This part joins the tilting carrier of a glass lifter to its pivot and to the toothed sector that drives it. Sizes run from the pivot axis, back and up.

- A pivot boss, 52 mm outside, passes through at the axis and is welded in.
- The front plate's flat rear face lies 44 mm ahead and reaches from 82 above to 200 below. A rear plate, 44 to 50 behind and from 86 below to 70 above, butts on the inner face. Both are welded on.
- The sector lies flat on the outer face, with a hub of 41 mm radius round the axis. It is held on a radius of 76 mm by four M10 screws at ±11 and ±37 degrees and two 10 mm spring pins at ±24 degrees, measured from straight back.
- Peak tilting torque is 1,700 N m.
- From -83 to 62 degrees, stay within 150 mm of the axis: a pinion and its hood pass there.
- 60 a year.

The neighbours lie flat on this part, butt against it or pass straight through, so a plate will do: S355, 10 mm, cut by laser and then drilled and tapped in a jig.

The pins set the thickness. If they alone take the torque, each carries 1,700 / 0.076 / 2 = 11.2 kN, which presses on 10 x 10 mm of plate at 112 N/mm². The same 10 mm gives the M10 screws a full diameter of thread, so no nuts are needed behind.

The front edge is 224 mm tall, from 78 above the axis to 146 below, which gives a long weld to the front plate. On the outer side that weld leaves out 20 mm above and below the axis, since the sector's hub comes within 3 mm of the front plate there. The back edge stands 92 mm behind the axis and leaves at least 12 mm of metal outside the screw threads. From there the outline slopes in; where the pinion and its hood pass, it stays within about 127 mm.

The pivot hole is 52.2 mm, so the boss slips in. It is welded on the inner side only, which leaves the outer face flat for the sector.

CAD program (FreeCAD, mm):

```python
"""Sector cheek."""

import math
import FreeCAD as App
import Part
from FreeCAD import Vector

THREAD = {"M3": (3, 0.5, 2.5), "M4": (4, 0.7, 3.3), "M5": (5, 0.8, 4.2), "M6": (6, 1, 5), "M8": (8, 1.25, 6.8), "M10": (10, 1.5, 8.5),
          "M12": (12, 1.75, 10.2), "M12x1": (12, 1, 11), "M16x1.5": (16, 1.5, 14.5), "M22x1.5": (22, 1.5, 20.5),
          "M50x1.5": (50, 1.5, 48.5), "M60x2": (60, 2, 58), "G1/8": (9.73, 0.907, 8.8), "G1/4": (13.16, 1.337, 11.8), "G3/8": (16.66, 1.337, 15.25)}  # G: ISO 228 pipe threads
CHEEK_T = 10
CHEEK = [(-44, 78), (52, 78), (92, 42), (92, -50), (62, -108), (-34, -146), (-44, -146)]  # from the tilt axis: back, up
PIVOT_BOSS_D = 52
SECTOR_BOLT_R, SECTOR_BOLT_ANGLES, SECTOR_DOWEL_R, SECTOR_DOWEL_ANGLES = 76, (-37, -11, 11, 37), 76, (-24, 24)


def polar(radius, *angles):
    return [(radius * math.cos(math.radians(a)), radius * math.sin(math.radians(a))) for a in angles]


def pierce(shape, points, d, thickness):
    return shape.cut([Part.makeCylinder(d / 2, thickness, Vector(x, y, 0)) for x, y in points])


SECTOR_BOLTS, SECTOR_DOWELS = polar(SECTOR_BOLT_R, *SECTOR_BOLT_ANGLES), polar(SECTOR_DOWEL_R, *SECTOR_DOWEL_ANGLES)


def cheek(points):
    outline = Part.makePolygon([Vector(x, y, 0) for x, y in [*points, points[0]]])
    blank = Part.Face(outline).extrude(Vector(0, 0, CHEEK_T))
    corners = [e for e in blank.Edges if abs(e.CenterOfMass.z - CHEEK_T / 2) < 0.01]
    return pierce(blank.makeFillet(2, corners), [(0, 0)], PIVOT_BOSS_D + 0.2, CHEEK_T)


plate = cheek(CHEEK)
plate = pierce(plate, SECTOR_BOLTS, THREAD["M10"][0], CHEEK_T)  # tapped through, at the thread's major diameter
plate = pierce(plate, SECTOR_DOWELS, 10, CHEEK_T)

result = plate
Part.show(result)
```
